- Holds one swinging blade on a drone's rotor and is the pin that it swings on.
- Blade root: 2.3 mm thick, 6.2 across, with a 2.6 mm hole. It must stay free to swing, with about 0.25 mm of end play.
- Rotor: a boss tapped M1.6 x 0.35, with 2.0 mm of thread and a flat top.
- At 10,800 rpm the blade pulls sideways with about 24 N, in the middle of its thickness.
- Owners change blades at home with one small key.
- 480,000 a year, eight on each aircraft.

An ordinary screw would clamp the blade when tightened, so this one has a shoulder. It seats on the boss and is 2.55 mm long, 0.25 more than the blade's root. However hard an owner turns the key, the blade stays free. At 2.4 mm across, the shoulder has 0.2 mm of play in the hole.

The pull acts about 1.3 mm above the seat. If the seat gave no help at all, 24 N would bend the thread's 1.17 mm core to about 200 MPa, which headed low-carbon steel can take.

The thread is 2.0 mm long and uses the whole boss without reaching past it. The head is 4.2 mm wide, enough to cover the hole, and only 1.0 high. It has a 1.3 mm hex socket.

With a plain thread, nothing would keep the screw from working loose as the rotor shakes, and a lost screw lets the blade fly off. So the thread has a nylon locking patch about 1 mm long. It starts one pitch from the tip, which leaves a clean turn to start the screw by hand. A patch grips less each time it is undone, so new blades must come with new screws.

At nearly half a million a year, cold heading with a rolled thread wastes almost no steel. Nickel plating keeps rust off, and the patch goes on after it.

CAD program (OpenSCAD, mm):

```openscad
// Blade screw. A shoulder screw; z = 0 is the shoulder's end, which seats on the rotor's boss.

$fn = 96;
eps = 0.01;

shoulder_d = 2.4;
shoulder_l = 2.55;
blade_thread = 1.6;
blade_thread_l = 2.0;
blade_head_d = 4.2;
blade_head_h = 1.0;
blade_key = 1.3;
blade_key_depth = 1.0;

top = shoulder_l + blade_head_h;

// The thread also gets a nylon locking patch, about 1 mm long from one pitch above the tip; it isn't drawn
difference() {
    rotate_extrude()
        polygon([
            [0, -blade_thread_l],
            [blade_thread / 2, -blade_thread_l],
            [blade_thread / 2, 0],
            [shoulder_d / 2, 0],
            [shoulder_d / 2, shoulder_l],
            [blade_head_d / 2, shoulder_l],
            [blade_head_d / 2, top - 0.3],
            [blade_head_d / 2 - 0.3, top],
            [0, top]
        ]);

    // blade_key is measured across the flats
    translate([0, 0, top - blade_key_depth])
        cylinder(h = blade_key_depth + eps, r = blade_key / 2 / cos(30), $fn = 6);
}
```
